On the near side of a robot's wrist, a shaft nut sits in a round recess in the forearm's end. Design the lid that closes it.

Datum: the wrist axis, on the lug's machined face. The recess is 76 mm across. The pin's end stays 4 mm below the face. The lug is 106 mm across and has four M6 threads, 14 mm deep, on a 92 mm circle at 45°.

The lid carries no load from the arm, but cartons may brush or knock it, and nothing should stand out to catch on them. Dust and spray reach it. A fitter removes it to check the nut. It may stand up to 15 mm proud of the face, and up to 120 mm across is free. Build rate: 150 robots a year, with one lid each.

Knocks from cartons ask for a solid lid with nothing sticking out. I turn a plain disc in S235, 112 mm across and 10 mm thick, and paint it. It covers the 106 mm lug with 3 mm to spare all round, and its outer edge is bevelled by 1.5 mm.

The thickness follows from the screws. An M6 socket head is 6 mm high; sunk 0.5 mm below the surface, it leaves 3.5 mm of steel under the head. M6 x 16 screws then enter the lug by 12.5 mm, within its 14 mm threads.

The four seats are milled after turning and are open to the rim, 14 mm wide. Since the pin ends below the lug's face, the lid's back can stay flat. It bears on the whole ring between the 76 mm recess and the lug's edge, 15 mm wide, which keeps out dust and most spray.

The part in FreeCAD (millimetres):

```python
"""Wrist cover."""

import math

import FreeCAD as App
import Part
from FreeCAD import Vector

WRIST_COVER, WRIST_COVER_CIRCLE, COVER_NOTCH = (112, 10), 92, 14  # the screws' seats are open to the rim


def polar(r, angle):
    return r * math.cos(math.radians(angle)), r * math.sin(math.radians(angle))


def ring(d, count, first=0):
    return [polar(d / 2, first + 360 * k / count) for k in range(count)]


def rod(d, z0, z1, at=(0, 0)):
    return Part.makeCylinder(d / 2, z1 - z0, Vector(*at, z0))


def turned(*profile):
    """A solid of revolution about Z from (diameter, z) points."""
    points = [Vector(d / 2, 0, z) for d, z in profile]
    face = Part.Face(Part.makePolygon(points + points[:1]))
    return face.revolve(Vector(0, 0, 0), Vector(0, 0, 1), 360)


def open_seat(x, y, width, z, height):
    """A round-ended slot from the screw at (x, y) outwards, past the rim."""
    r, w = math.hypot(x, y), width / 2
    a, b = Vector(r, w, z), Vector(r, -w, z)
    c, d = Vector(3 * r, -w, z), Vector(3 * r, w, z)
    outline = Part.Wire([
        Part.Arc(a, Vector(r - w, 0, z), b).toShape(),
        Part.LineSegment(b, c).toShape(),
        Part.LineSegment(c, d).toShape(),
        Part.LineSegment(d, a).toShape(),
    ])
    slot = Part.Face(outline).extrude(Vector(0, 0, height))
    return slot.rotated(Vector(0, 0, 0), Vector(0, 0, 1), math.degrees(math.atan2(y, x)))


def lid_profile(d, thick):
    return [(d - 1, 0), (d, 0.5), (d, thick - 1.5), (d - 3, thick)]


def make_lid(d, thick, screws, size, notch):
    seat = thick - size - 0.5
    clear = {6: 6.6, 12: 13.5}[size]
    lid = turned((0, 0), *lid_profile(d, thick), (0, thick))
    for x, y in screws:
        lid = lid.cut(rod(clear, -100, 100, (x, y)))
        lid = lid.cut(open_seat(x, y, notch, seat, thick))
    return lid.removeSplitter()


result = make_lid(*WRIST_COVER, ring(WRIST_COVER_CIRCLE, 4, 45), 6, COVER_NOTCH)
Part.show(result)
```
